In a slurry pump with an open impeller, this part is the wall that the vanes sweep past at a distance of 1 mm, and sand grinds it down. Measured back from that wall, the casing's 206 mm bore has a sealing land from 3 to 16 mm, and the casing's face is at 17 mm. A suction cover behind carries the part and has a 78 mm inlet. The cover is bolted to the casing over 3 mm of shims, which are taken out one by one as the surfaces wear, so the part moves forward by up to 3 mm. It must seal against 2.5 bar and be changed on site. Twenty a year go into new pumps.

The plate gives up its metal so that the casing and cover don't have to. It starts as a ring cut by laser from 450 HB plate, which can still be turned and tapped, and is turned all over to 205.8 mm outside and 78 mm inside.

Its thickness is 20 mm: 17 to the casing's face and 3 for the shims. The groove for a 3 mm O-ring lies 9 to 13 mm behind the wearing face. It starts well inside the land, and after the full 3 mm of adjustment it is still there.

Three M6 threads on a 160 mm circle take the cover's screws from behind. They are blind and leave about 6.5 mm of metal under the face, so 3 mm of wear doesn't open them.

The part in FreeCAD (millimetres):

```python
"""Wear plate."""

import math

import FreeCAD as App
import Part
from FreeCAD import Vector


def sin(degrees):
    return math.sin(math.radians(degrees))


def cos(degrees):
    return math.cos(math.radians(degrees))


def tan(degrees):
    return math.tan(math.radians(degrees))


def polar(radius, degrees):
    return radius * cos(degrees), radius * sin(degrees)


def ring_of(count, circle, first=0):
    return [polar(circle / 2, first + k * 360 / count) for k in range(count)]


PITCH = {3: 0.5, 4: 0.7, 6: 1.0, 8: 1.25, 10: 1.5, 12: 1.75, 16: 2.0}
INLET_D = 78
VOLUTE_HALF = 47
COVER_BORE = 206
COVER_AT = 30
COVER_PLAY = 0.2
COVER_SHIMS = 3  # one is taken out for each half millimetre that vanes and plate wear
O_RING_GROOVE = (COVER_BORE - 4.8, 9, 4)  # diameter, z, width
WEAR_PLATE_T, WEAR_SCREWS, WEAR_TAP = VOLUTE_HALF - COVER_AT + COVER_SHIMS, ring_of(3, 160, 80), 9.5
WEAR_PLATE_D = COVER_BORE - COVER_PLAY
WEAR_PLATE_EDGE = 1


def drill_depth(d, depth):
    return depth + 2.5 * PITCH[d]


def tapped(d, depth):
    """The room of a blind tapped hole, down from z = 0."""
    core, floor = (d - PITCH[d]) / 2, -drill_depth(d, depth)
    tip = core / tan(59)
    thread = Part.makeCylinder(d / 2, depth, Vector(0, 0, -depth))
    drill = Part.makeCylinder(core, -floor, Vector(0, 0, floor))
    point = Part.makeCone(0, core, tip, Vector(0, 0, floor - tip))
    return thread.multiFuse([drill, point]).removeSplitter()


WEAR_HOLES = [(x, -y) for x, y in WEAR_SCREWS]  # mirrored from the cover's holes: here the plate's back is up, in the pump it is down

plate = Part.makeCylinder(WEAR_PLATE_D / 2, WEAR_PLATE_T)
plate = plate.cut(Part.makeCylinder(INLET_D / 2, WEAR_PLATE_T))
rims = [e for e in plate.Edges if isinstance(e.Curve, Part.Circle)]
plate = plate.makeChamfer(WEAR_PLATE_EDGE, rims)

groove_d, groove_z, groove_width = O_RING_GROOVE
groove = Part.makeCylinder(COVER_BORE / 2 + 1, groove_width, Vector(0, 0, groove_z))
groove = groove.cut(Part.makeCylinder(groove_d / 2, groove_width, Vector(0, 0, groove_z)))
plate = plate.cut(groove)

hole = tapped(6, WEAR_TAP)
for x, y in WEAR_HOLES:
    plate = plate.cut(hole.translated(Vector(x, y, WEAR_PLATE_T)))

result = plate
Part.show(result)
```
